This ring turns the fixture of an indexing table. Datum: table axis, bearing rollers' middle plane at z 0, home flag at 0°; mm.
- Fixture at z 18.2: 52 spigot, 3 long; six M4 on a 62.5 circle from 30°; 5 mm dowels there at 0° and 180°.
- Bearing: 40 crossed rollers, 4 x 3.8, on a 52 circle, around a fixed hub 51 across, 40 above z 5.5.
- Roller-loading plug: 6 mm, radial at 240°; locked by a 3 mm pin, 32 from the axis.
- Pinion: 20 teeth, normal module 0.7, 17.34° left hand, 44 away, z -11.5 to -3; slides toward the wheel to set the backlash; ratio 5.
- Housing: 76 bore, floor z -11; boss 51.6 to z -5.5.
- Outer seal on 70, z 3 to 8, its lips from z 4.8 up; inner seal 52 x 5.
- Flag: M2.5 at ±13.5°, z 11, radius 35.

Load: 12 N·m, and 1,100 N sideways at the fixture. 1,200 a year, 20,000 hours.

Fixture face, raceway and gear must run true to each other, so they are one piece of 16MnCr5. It is turned from tube, hobbed, case-hardened and ground; the flanks are ground last, for low backlash. The model shows the teeth as hobbed: both gears then lose 0.03 mm on each flank and root, their tips are ground to suit, and the pinion is set 2 x 0.03/sin 20° = 0.18 mm closer.

The wheel has 100 right-hand teeth, 7 mm wide, and carries 12/0.0367 = 327 N. Their roots lie at 71.6 mm, outside the 70 mm rim, so the hob runs out freely above them. The wheel's underside clears the housing floor by 0.5 mm.

The raceway is a 90° vee with a relieved root, where the grinding wheel runs out. The loading plug is pinned in before the raceway is ground, is ground with it and stays with its own ring, so that the rollers meet no step. Tilted rollers measure at most 5.5 mm over their corners and enter through a 6 mm hole. Even its countersink stays above the teeth.

The case stops 7.5 mm above the rollers' plane, so that the M4 and M2.5 threads stay soft. A land of 48 mm bore carries the inner seal, 1 mm above the hub's flange. The 52 mm recess holds this seal and centres the fixture.

The model, in CadQuery:

```python
"""Output ring. Output face, outer raceway and wheel in one. Origin: the table axis at the rollers' middle plane; the flag sits at +x."""

import math
import cadquery as cq

OFFSET = 44  # between table axis and input axis
RACE_Z = 56  # middle plane of the crossed rollers, from the motor face, as are FACE_Z, MESH_Z and FLAG_SCREW_Z; their loading hole lies above the wheel and below the outer seal's track
FACE_Z = 74.2  # output face
EDGE = 0.3  # edge break
LEAD = 0.5  # lead-in of seats and spigots
MOUTH = 0.2  # chamfer of small holes
RELIEF_W, RELIEF_DEPTH = 1.5, 0.3  # run-out for the grinding wheel at a shoulder
PITCH = {2.5: 0.45, 3: 0.5, 4: 0.7}
CORE = {2.5: 2.05, 3: 2.5, 4: 3.3}
DRILL_POINT = 140
RUN_OUT = 1.75  # pitches of core hole under a blind thread
PIN_D = 3
MODULE = 0.7  # normal
PINION_TEETH, WHEEL_TEETH = 20, 100
PRESSURE_ANGLE = 20
BACKLASH = 0.015  # taken off each gear
RATIO = WHEEL_TEETH / PINION_TEETH
HELIX = math.degrees(math.acos(MODULE * (PINION_TEETH + WHEEL_TEETH) / (2 * OFFSET)))  # right hand on the wheel
WHEEL_TIP_D = 2 * OFFSET * RATIO / (RATIO + 1) + 2 * MODULE
WHEEL_W = 7
MESH_Z = 49  # middle of the wheel's face
DOWEL_D = 5  # H7, in the output face
ROLLER_D = 4
ROLLER_PCD = 52
VEE = ROLLER_D / math.sqrt(2)  # from the rollers' centre to each root of the raceways
ROOT_W, ROOT_DEPTH = 1, 0.2  # run-out in the raceways' roots
RACE_GAP = 1  # between hub and ring, on the radius
RING_D, RING_BORE = 70, ROLLER_PCD + RACE_GAP
RING_BOTTOM, WHEEL_TOP, RING_TOP = MESH_Z - WHEEL_W / 2 - RACE_Z, MESH_Z + WHEEL_W / 2 - RACE_Z, FACE_Z - RACE_Z
RECESS_D = 52  # H7, centres the fixture and seats the inner seal
LAND_D, LAND_BOTTOM, LAND_TOP, LAND_R = 48, 6.5, 9, 0.8  # shoulder under the inner seal
FACE_PCD, FACE_HOLES, FACE_M, FACE_THREAD, FACE_DOWEL_DEPTH = 62.5, 6, 4, 8.5, 6.5
PLUG_ANGLE = 240  # from the flag
PLUG_D = 6
PLUG_SINK = 0.4
PIN_R = 32
PIN_GUIDE_D = 3.02
CASE_TOP = 7.5  # the ring is case-hardened below this, so that its threads stay soft
FLAG_SCREW_Z, FLAG_SCREW_ANGLE = 67, 13.5
FLAG_M = 2.5
FLAG_THREAD = 4.5


def polar(r, angle):
    return r * math.cos(math.radians(angle)), r * math.sin(math.radians(angle))


def point_length(d):
    return d / 2 / math.tan(math.radians(DRILL_POINT / 2))


def hole_shape(*steps, mouth=EDGE, point=True):
    """A hole from z = 0 down, in steps of (diameter, depth), with a chamfered mouth and the drill's point."""
    first, last = steps[0], steps[-1]
    outline, top = [(0, 0), (first[0] / 2 + mouth, 0)], mouth
    for d, depth in steps:
        outline += [(d / 2, -top), (d / 2, -depth)]
        top = depth
    outline.append((0, -last[1] - point * point_length(last[0])))
    return cq.Workplane("XZ").polyline(outline).close().revolve(360, (0, 0, 0), (0, 1, 0))


def tapped(m, depth, mouth=MOUTH):
    return hole_shape((m, depth), (CORE[m], depth + RUN_OUT * PITCH[m]), mouth=mouth)


def tooth_gaps(teeth, width, hand):
    """All that the hob cuts from a blank about z = 0; a tooth points along +x at mid-face."""
    helix = math.radians(HELIX)
    pitch_r = MODULE * teeth / math.cos(helix) / 2
    pressure = math.atan(math.tan(math.radians(PRESSURE_ANGLE)) / math.cos(helix))
    base_r, root_r, outer_r = pitch_r * math.cos(pressure), pitch_r - 1.25 * MODULE, pitch_r + 1.1 * MODULE
    foot_r = max(base_r, pitch_r - MODULE)

    def half_tooth(r):
        roll = math.acos(base_r / r)
        return math.degrees(math.pi / (2 * teeth) - BACKLASH / (2 * pitch_r) + math.tan(pressure) - pressure - math.tan(roll) + roll)

    radii = [foot_r + (outer_r - foot_r) * k / 4 for k in range(5)]
    length, step = width + 2 * LEAD, 360 / teeth
    twist = hand * math.degrees(length * math.tan(helix) / pitch_r)
    bottom = (0, 0, -length / 2)
    outline = cq.Workplane("XY", origin=bottom).moveTo(*polar(foot_r, -twist / 2 - half_tooth(foot_r)))
    for middle in (k * step - twist / 2 for k in range(teeth)):
        rising = [polar(r, middle - half_tooth(r)) for r in radii]
        falling = [polar(r, middle + half_tooth(r)) for r in reversed(radii)]
        outline = (
            outline.spline(rising[1:], includeCurrent=True)
            .lineTo(*falling[0])
            .spline(falling[1:], includeCurrent=True)
            .threePointArc(polar(root_r, middle + step / 2), polar(foot_r, middle + step - half_tooth(foot_r)))
        )
    gear = outline.close().twistExtrude(length, twist, combine=False)
    return cq.Workplane("XY", origin=bottom).circle(outer_r + MODULE).extrude(length).cut(gear)


FACE_POINTS = [polar(FACE_PCD / 2, 360 * (k + 0.5) / FACE_HOLES) for k in range(FACE_HOLES)]
FACE_DOWELS = [(FACE_PCD / 2, 0), (-FACE_PCD / 2, 0)]


def radial(hole, r, angle, z):
    """A hole put on a round face about z, its own z pointing outward."""
    return hole.rotate((0, 0, 0), (0, 1, 0), 90).translate((r, 0, z)).rotate((0, 0, 0), (0, 0, 1), angle)


half = [
    (RING_BORE / 2 + LEAD, RING_BOTTOM),
    (WHEEL_TIP_D / 2 - EDGE, RING_BOTTOM),
    (WHEEL_TIP_D / 2, RING_BOTTOM + EDGE),
    (WHEEL_TIP_D / 2, WHEEL_TOP - EDGE),
    (WHEEL_TIP_D / 2 - EDGE, WHEEL_TOP),
    (RING_D / 2 - RELIEF_DEPTH, WHEEL_TOP),
    (RING_D / 2 - RELIEF_DEPTH, WHEEL_TOP + RELIEF_W),
    (RING_D / 2, WHEEL_TOP + RELIEF_W),
    (RING_D / 2, RING_TOP - LEAD),
    (RING_D / 2 - LEAD, RING_TOP),
    (RECESS_D / 2 + EDGE, RING_TOP),
    (RECESS_D / 2, RING_TOP - EDGE),
    (RECESS_D / 2, LAND_TOP + RELIEF_W),
    (RECESS_D / 2 + RELIEF_DEPTH, LAND_TOP + RELIEF_W),
    (RECESS_D / 2 + RELIEF_DEPTH, LAND_TOP),
    (LAND_D / 2, LAND_TOP),
    (LAND_D / 2, LAND_BOTTOM),
    (RING_BORE / 2, LAND_BOTTOM),
    # 90 degree raceway with its run-out
    (RING_BORE / 2, VEE - RACE_GAP / 2),
    (ROLLER_PCD / 2 + VEE - ROOT_W / 2, ROOT_W / 2),
    (ROLLER_PCD / 2 + VEE + ROOT_DEPTH, ROOT_W / 2),
    (ROLLER_PCD / 2 + VEE + ROOT_DEPTH, -ROOT_W / 2),
    (ROLLER_PCD / 2 + VEE - ROOT_W / 2, -ROOT_W / 2),
    (RING_BORE / 2, RACE_GAP / 2 - VEE),
    (RING_BORE / 2, RING_BOTTOM + LEAD),
]
ring = (
    cq.Workplane("XZ")
    .polyline(half)
    .close()
    .revolve(360, (0, 0, 0), (0, 1, 0))
    .edges("%CIRCLE")
    .filter(lambda e: abs(e.radius() - RING_BORE / 2) < 0.01 and abs(e.Center().z - LAND_BOTTOM) < 0.01)
    .fillet(LAND_R)
)
for x, y in FACE_POINTS:
    ring = ring.cut(tapped(FACE_M, FACE_THREAD, mouth=LEAD).translate((x, y, RING_TOP)))
for x, y in FACE_DOWELS:
    ring = ring.cut(hole_shape((DOWEL_D, FACE_DOWEL_DEPTH), mouth=LEAD).translate((x, y, RING_TOP)))
for side in (-1, 1):
    ring = ring.cut(radial(tapped(FLAG_M, FLAG_THREAD), RING_D / 2, side * FLAG_SCREW_ANGLE, FLAG_SCREW_Z - RACE_Z))
# loading hole for the rollers, and the hole of the pin that locks its plug
plug_hole = hole_shape((PLUG_D, (RING_D - ROLLER_PCD) / 2), mouth=PLUG_SINK, point=False)
ring = ring.cut(radial(plug_hole, RING_D / 2, PLUG_ANGLE, 0))
pin_hole = hole_shape((PIN_GUIDE_D, RING_TOP - CASE_TOP), (PIN_D, RING_TOP - RING_BOTTOM), mouth=MOUTH, point=False)
ring = ring.cut(pin_hole.translate((*polar(PIN_R, PLUG_ANGLE), RING_TOP)))
ring = ring.cut(tooth_gaps(WHEEL_TEETH, WHEEL_W, 1).translate((0, 0, MESH_Z - RACE_Z)))

result = ring
```
